- Foot of the height guide in a robotic mower's cutter; it also clamps the bellows that seals the floor.
- Datum: cutter's axis, z from the lawn, mm.
- Housing floor: top at z 121, hole 111 across. Screw bosses for 4.2 mm screws: eight on a 64 radius, the first at 22.5°, and four at (−55, −60), (85, −60), (−55, 69), (85, 69). A frame stands on these last four.
- Bellows lip: 119.4 outside, 3.2 thick, to be squeezed by 0.7.
- A motor cup, 87 across, slides through the middle. Its ears at x ±64 must stop at z 135.
- Two 8 mm guide rods at x ±64, y 0, lower ends at z 126.5.
- Lead screw at x 88 in a bush of 10 outside with a 14 x 2 flange, resting at z 131.5; thrust up to 240 N.
- 8,000 a year.

One moulding does three jobs here, so the rods, the screw and the seal share one datum. PA6-GF30 keeps the rods' seats firm under thrust and screws; the screw's own seat needs a thick plate too, as shown below.

It is a 5.5 mm plate that stands on the floor. Inside a radius of 61 mm its underside steps up to z 123.5, which leaves 3 mm of plate over a gap of 2.5 mm, so the 3.2 mm lip is squeezed by 0.7 mm however hard the screws are driven. Eight pegs round the ring's screws reach 1 mm into this room and centre the lip, with 0.3 mm to spare; between them it has 1.3 mm to spread. Screws 49 mm apart press it evenly.

The rods stand in blind posts 8.5 mm deep, bored 0.05 mm under size to take out the play. The posts end at z 135 and so are the lower stop: the post nearer the screw takes the 240 N at under 4 MPa. A third post seats the screw's bush, 29 mm outside the line of the two nearest pegs, and is the reason for the thick plate. With the 2.5 mm gap under it too, a strip of plate 50 mm wide and 3 mm thick (I = 112 mm⁴, E about 6,000 MPa when moist) would sink by 240 × 29³ / (3 × 6,000 × 112) = 2.9 mm, so down to the floor. So the plate is filled down to the floor outside the lip: at 5.5 mm thick (I = 693 mm⁴), the same strip sinks by under 0.5 mm. The fill adds 54 g and some cooling time in the mould. The middle hole is 92.4 mm, nearly 3 mm clear of the cup, with an upright rim that stiffens the plate.

CAD program (CadQuery, mm):

```python
"""Guide base."""

import math
import cadquery as cq

WALL = 3
BIG_HOLE = 4.6
DRAFT = 1
GRIP_FIT = 0.1  # interference of a pressed seat in a moulding
FLOOR_Z = 118
CUT = 45
CUT_RANGE = (20, 65)
CUP_TOP = 196
EAR_L = 36
LIP_GAP = 2.5
LIP_ROOM_R = 61  # outside it the plate stands on the floor
CLAMP_SCREW_R = 64
CLAMP_SCREWS = 8
ROD_X = 64
ROD_D = 8
LEAD_X = 88
ROD_FIT = 0.05  # only takes out the play: the frame above shuts the rods in
BASE_Z = FLOOR_Z + WALL + LIP_GAP
DRUM_PLAN, DRUM_FEET = (-78, 106, -49, 58), [(-55, -60), (85, -60), (-55, 69), (85, 69)]


def slope(degrees):
    return math.tan(math.radians(degrees))


def peg(a, b, d, draft):
    """A round pin from a to b, d across at b; with draft it is thicker at its root a."""
    a, b = cq.Vector(*a), cq.Vector(*b)
    length = (b - a).Length
    return cq.Workplane(obj=cq.Solid.makeCone(d / 2 + length * slope(draft), d / 2, length, a, b - a))


def turned(profile, origin=(0, 0, 0)):
    """A profile (r, z) revolved about z."""
    return cq.Workplane("XZ", origin=origin).polyline(profile).close().revolve(360, (0, 0, 0), (0, 1, 0))


def pilot(mouth, d, depth):
    """A cored hole with a lead-in at its mouth."""
    return turned([(0, 0.5), (d / 2 + 0.9, 0.5), (d / 2, -0.4), (d / 2, -depth), (0, -depth)], mouth)


def polar(r, degrees):
    return r * math.cos(math.radians(degrees)), r * math.sin(math.radians(degrees))


CLAMP_RING = [polar(CLAMP_SCREW_R, (k + 0.5) * 360 / CLAMP_SCREWS) for k in range(CLAMP_SCREWS)]
STOP_LOW = CUP_TOP - EAR_L + CUT_RANGE[0] - CUT
BASE_TOP = BASE_Z + WALL
LEAD_SHOULDER = BASE_TOP + 7


def make_guide_base():
    """Clamps the bellows to the tub, and seats the rods and the lead screw."""
    x0, x1 = DRUM_PLAN[0] - 5, DRUM_PLAN[1] + 5
    y0, y1 = DRUM_FEET[0][1] - 9, DRUM_FEET[2][1] + 9
    outline = cq.Sketch().rect(x1 - x0, y1 - y0).vertices().fillet(18)
    base = (
        cq.Workplane("XY", origin=((x0 + x1) / 2, (y0 + y1) / 2, FLOOR_Z + WALL))
        .placeSketch(outline)
        .extrude(BASE_TOP - FLOOR_Z - WALL, taper=DRAFT)  # thick, to carry the lead screw's thrust
    )
    base = base.cut(peg((0, 0, FLOOR_Z), (0, 0, BASE_Z), 2 * LIP_ROOM_R, DRAFT))  # room for the bellows' lip, which limits its squeeze
    base = base.union(turned([(46, BASE_TOP - 1), (48.4, BASE_TOP - 1), (48.2, BASE_TOP + 6), (46, BASE_TOP + 6)]))
    for x, y in CLAMP_RING:
        base = base.union(peg((x, y, BASE_Z + 1), (x, y, FLOOR_Z + WALL), 8, DRAFT))  # centre the bellows
    for x in (ROD_X, -ROD_X):
        base = base.union(peg((x, 0, BASE_TOP - 1), (x, 0, STOP_LOW), 14, DRAFT))
    base = base.union(peg((LEAD_X, 0, BASE_TOP - 1), (LEAD_X, 0, LEAD_SHOULDER - 2), 15.6, DRAFT))

    base = base.cut(peg((0, 0, BASE_Z - 1), (0, 0, BASE_TOP + 7), 92.4, DRAFT))
    base = base.cut(pilot((LEAD_X, 0, LEAD_SHOULDER - 2), 10 - GRIP_FIT, 5.6))
    for x in (ROD_X, -ROD_X):
        base = base.cut(pilot((x, 0, STOP_LOW), ROD_D - ROD_FIT, STOP_LOW - BASE_TOP))
    holes = (
        cq.Workplane("XY", origin=(0, 0, FLOOR_Z))
        .pushPoints(DRUM_FEET + CLAMP_RING)
        .circle(BIG_HOLE / 2)
        .extrude(BASE_TOP + 1 - FLOOR_Z)
    )
    return base.cut(holes)


result = make_guide_base()
```
